Eight of these columns hold two flat plates apart and form the electronics bay of a camera drone.

- Distance between the plates' facing sides: 36 mm.
- An M3 screw enters each end on the axis. One reaches 7 mm past the plate face, the other 6 mm.
- Bought antenna clips and printed camera holders fit round a 6 mm rod, anywhere along the length.
- The nearest plate edge is 4 mm from the axis.
- Load: the standing aircraft, 4.6 kg, shared by the eight, plus the screws' clamping.
- Either end may go up.
- 1,600 a year.

Clips and holders fix the outside at 6 mm, so what remains is how to hold the screws. Standing weight is only 45 / 8 = 5.6 N a post. The threads matter more, since the floor's screws are undone whenever the bay is opened.

The post is turned from 7075-T6 bar. Each end has a blind M3 thread 10 mm deep, which clears the longer screw by 3 mm, so both screws clamp before they bottom. The wall round the thread is 1.5 mm. The middle stays solid. Both ends are the same, so it can't be fitted the wrong way up, and 0.3 mm chamfers take off the burr so that the ends sit flat on the plates.

The part in FreeCAD (millimetres):

```python
"""Post."""

import FreeCAD as App
import Part
from FreeCAD import Vector

M3 = 3
M3_CORE = 2.5
POST_D, POST_L, POST_THREAD = 6, 36, 10
EDGE = 0.3  # lead-in chamfer


def tapped(depth, beyond=1.5):
    """A blind M3 hole from z = 0 downward, with its tap drill and the drill's point."""
    end = depth + beyond
    down = Vector(0, 0, -1)
    thread = Part.makeCylinder(M3 / 2, depth, Vector(0, 0, 0), down)
    core = Part.makeCylinder(M3_CORE / 2, beyond, Vector(0, 0, -depth), down)
    point = Part.makeCone(M3_CORE / 2, 0, 0.3 * M3_CORE, Vector(0, 0, -end), down)
    return thread.multiFuse([core, point])


post = Part.makeCylinder(POST_D / 2, POST_L)
post = post.makeChamfer(EDGE, [e for e in post.Edges if isinstance(e.Curve, Part.Circle)])
hole = tapped(POST_THREAD)
post = post.cut(hole.translated(Vector(0, 0, POST_L)))
post = post.cut(hole.rotated(Vector(0, 0, 0), Vector(1, 0, 0), 180))

result = post
Part.show(result)
```
